Each year 20,000 of these screws will clamp stranded cable, 20.7 mm down to 5.9 mm bare (21 mm² of metal), in an aluminium terminal that warms by up to 50 K. The screw works in a 3/4-16 UNF hole that starts at the terminal's top face and enters, at right angles, a 23 mm cable bore with its axis 24.4 mm below that face; insulating walls end 10.9 mm above the face, and the screw must stay below them on every cable. A 3/8 in hex key tightens it from above to 42.4 N m, which presses on the cable with up to 15 kN.

Aluminium 2618 expands like the terminal, so warming does not ease the grip. The screw is turned from bar, its socket broached, and the whole tin plated for contact.

Length is set from both ends. At 25.4 mm the top stays 0.7 mm under the walls on the thickest cable, and about three and a half threads, averaged round the hole, still hold when the thinnest is tight.

The point tapers over 3.7 mm to a 10.5 mm flat. A full-width end would jam on the bore's sides 5 mm above its floor, leaving 68 mm² of room round a 21 mm² cable. The tapered one gets down to about 1.4 mm.

The socket is 9.6 mm across flats and 13 mm deep, over a 9.7 mm pilot hole with 1 mm of chip room. About 3 mm of metal remains between its corners and the thread root.

The model, in CadQuery:

```python
"""Main screw."""

import math

import cadquery as cq

MAIN_SCREW = dict(d=19.05, flats=9.6, mouth=12.7,
                  length=25.4, socket=13, point=3.7, tip=10.5)  # stays below the walls on a 500 kcmil cable
SCREW_CHAMFER = 1
PILOT_OVER, CHIP_ROOM, DRILL_POINT = 0.1, 1, 140  # pilot hole of the socket


def lean(height, angle):
    return height * math.tan(math.radians(angle))


def drill_tip(d):
    return lean(d / 2, 90 - DRILL_POINT / 2)


def drilled(d, depth, entry):
    """A blind hole from z = 0 down, with its cone and the chamfer at its mouth."""
    return (
        cq.Workplane("XZ")
        .polyline([
            (0, 0),
            (d / 2 + entry, 0),
            (d / 2, -entry),
            (d / 2, -depth),
            (0, -depth - drill_tip(d)),
        ])
        .close()
        .revolve(360, (0, 0, 0), (0, 1, 0))
    )


size = MAIN_SCREW

pilot = size["flats"] + PILOT_OVER
screw = (
    cq.Workplane("XZ")
    .polyline([
        (0, 0),
        (size["d"] / 2 - SCREW_CHAMFER, 0),
        (size["d"] / 2, -SCREW_CHAMFER),
        (size["d"] / 2, -size["length"] + size["point"]),
        (size["tip"] / 2, -size["length"]),
        (0, -size["length"]),
    ])
    .close()
    .revolve(360, (0, 0, 0), (0, 1, 0))
)
screw = screw.cut(drilled(pilot, size["socket"] + CHIP_ROOM, (size["mouth"] - pilot) / 2))
socket = (
    cq.Workplane("XY")
    .polygon(6, size["flats"], circumscribed=True)
    .extrude(-size["socket"])
    .rotate((0, 0, 0), (0, 0, 1), 30)
)

result = screw.cut(socket)
```
